Forty-eight cords leave the back of a 1U rack panel and need something to lie on and be tied to. Measure from the middle of the panel's front face, depths rearward.

The panel's top and bottom flanges have inner faces 20.25 mm above and below. From 212 out to their ends at 222.5 they are 14.4 deep. Each end takes an M2.5 countersunk screw from outside, 218.5 out and 7.3 back.

The port faces stand 34.5 back, in two rows 10 above and below the middle, on modules that spread 213.6 each side. Keep 45 clear behind them for plugs and hands. Stay within 450 wide and 168 deep.

The cords weigh 50 N together. They are tied at most two to a tie, with ties 3.6 wide. Yearly need: 5,000.

One blank of 1.5 mm DC01 makes the arms, floor, ramp, shelf and teeth. It is turret punched, folded on a brake and powder coated.

The shelf's top is level with the panel's middle, so both rows of cords bend by about 10 mm. The floor starts 88 back, which leaves 53 mm for hands. There are 26 teeth for 24 pairs of cords, with 4.8 mm gaps that pass the ties and corners rounded to 2.

The arms are 40 mm tall at the panel and sweep down to an 8 mm lip. There each is an angle of 9 x 8 x 1.5, and with the cords at the far edge it sees 25 × 97 × 5.6 / 127 = 107 MPa, against a yield of 140 or more.

Lugs reach forward inside the flanges. Plain sheet would give M2.5 about three turns of thread, so collars deepen it to 2.6 mm, nearly six turns.

The part in CadQuery (millimetres):

```python
"""Cable bar."""

from math import radians, tan
import cadquery as cq

PANEL_H = 43.65
STEEL, STEEL_R, COAT_PLAY = 1.5, 0.8, 0.15
ARM_SCREW_X, ARM_SCREW_Y = 218.5, 7.3
SCREW_D = 2.5
ARM_X, ARM_Z = 224.3, PANEL_H / 2 - STEEL - COAT_PLAY
ARM_FRONT, ARM_TALL, ARM_END, ARM_LIP, ARM_SWEEP = 14.6, 30.5, 114.5, 8, 25
LUG_FRONT, LUG_W, COLLAR_H = 3, 6.4, 1.1  # the arms' ends inside the flanges, with tapped collars
BAR_W, BAR_FRONT, BAR_END, BAR_RISE = 430.6, 88, 153, 20.4
RAMP_Y, RAMP_ANGLE = 116, 50
TEETH, TOOTH_PITCH, TOOTH_GAP, TOOTH_ROOT, TOOTH_DROP, TOOTH_R = 26, 16.7, 4.8, 139.5, 12.5, 2
SIDES = (1, -1)


def row(count, pitch):
    return [(i - (count - 1) / 2) * pitch for i in range(count)]


GAP_XS = row(TEETH - 1, TOOTH_PITCH)


def prism(y0, y1, size, at=((0, 0),)):
    """Rectangles at the places (x, z), extruded from y0 to y1."""
    return cq.Workplane("XZ", origin=(0, y0, 0)).pushPoints(at).rect(*size).extrude(y0 - y1)


def fillet_bends(sheet, corners, radius):
    """Round the sheet's long edges that pass through the corners (y, z)."""
    edges = [sheet.edges(cq.selectors.NearestToPointSelector((0, y, z))).val() for y, z in corners]
    return sheet.newObject(edges).fillet(radius)


def bar_sheet():
    """The bent sheet through floor, ramp, top and teeth."""
    low, mid = STEEL / 2 - ARM_Z, STEEL / 2
    high = low + BAR_RISE - STEEL
    crest = RAMP_Y + (high - low) / tan(radians(RAMP_ANGLE))
    miter = mid * tan(radians(RAMP_ANGLE / 2))
    tip = high + mid - TOOTH_DROP
    under = [(-RAMP_Y - miter, low - mid), (-crest - miter, high - mid), (STEEL - BAR_END, high - mid)]
    over = [(-BAR_END, high + mid), (-crest + miter, high + mid), (-RAMP_Y + miter, low + mid)]
    outline = [
        (-BAR_FRONT, low - mid),
        *under,
        (STEEL - BAR_END, tip),
        (-BAR_END, tip),
        *over,
        (-BAR_FRONT, low + mid),
    ]
    sheet = cq.Workplane("YZ").polyline(outline).close().extrude(BAR_W / 2, both=True)
    sheet = fillet_bends(sheet, [under[0], over[0], over[1]], STEEL_R + STEEL)
    sheet = fillet_bends(sheet, [under[1], under[2], over[2]], STEEL_R)

    sheet = sheet.cut(prism(-TOOTH_ROOT, -BAR_END, (TOOTH_GAP, PANEL_H), [(gap, 0) for gap in GAP_XS]))
    tips = cq.selectors.BoxSelector((-BAR_W, -BAR_END, tip - 0.1), (BAR_W, STEEL - BAR_END, tip + 0.1))
    return sheet.edges("|Y").edges(tips).fillet(TOOTH_R)


z, lip = ARM_Z - STEEL / 2, ARM_LIP - ARM_Z
flange = ARM_X - BAR_W / 2

channel = (
    prism(-ARM_FRONT, -ARM_END, (flange, 2 * ARM_Z), [(ARM_X - flange / 2, 0)])
    .edges("|Y and >X")
    .fillet(STEEL_R + STEEL)
)
inside = (
    prism(
        -ARM_FRONT,
        -ARM_END,
        (flange - STEEL, 2 * (ARM_Z - STEEL)),
        [(ARM_X - (flange + STEEL) / 2, 0)],
    )
    .edges("|Y and >X")
    .fillet(STEEL_R)
)
# the arm sweeps down to a low lip
side = (
    cq.Workplane("YZ", origin=(0, -ARM_TALL - ARM_END, lip))
    .rect(ARM_END, PANEL_H, centered=False)
    .extrude(ARM_X)
    .edges("|X")
    .edges(">Y and <Z")
    .fillet(ARM_SWEEP)
)
lugs = prism(-ARM_FRONT, -LUG_FRONT, (LUG_W, STEEL), [(ARM_SCREW_X, s * z) for s in SIDES])
collars = (
    cq.Workplane("XY")
    .pushPoints([(ARM_SCREW_X, -ARM_SCREW_Y, s * (z - COLLAR_H / 2)) for s in SIDES])
    .cylinder(STEEL + COLLAR_H, (SCREW_D + STEEL) / 2)
)
screw = (
    cq.Workplane("XY")
    .center(ARM_SCREW_X, -ARM_SCREW_Y)
    .circle(SCREW_D / 2)
    .extrude(PANEL_H / 2, both=True)
)
arm = channel.cut(inside).cut(side).union(lugs).union(collars).cut(screw)

result = bar_sheet().union(arm).union(arm.mirror("YZ"))
```
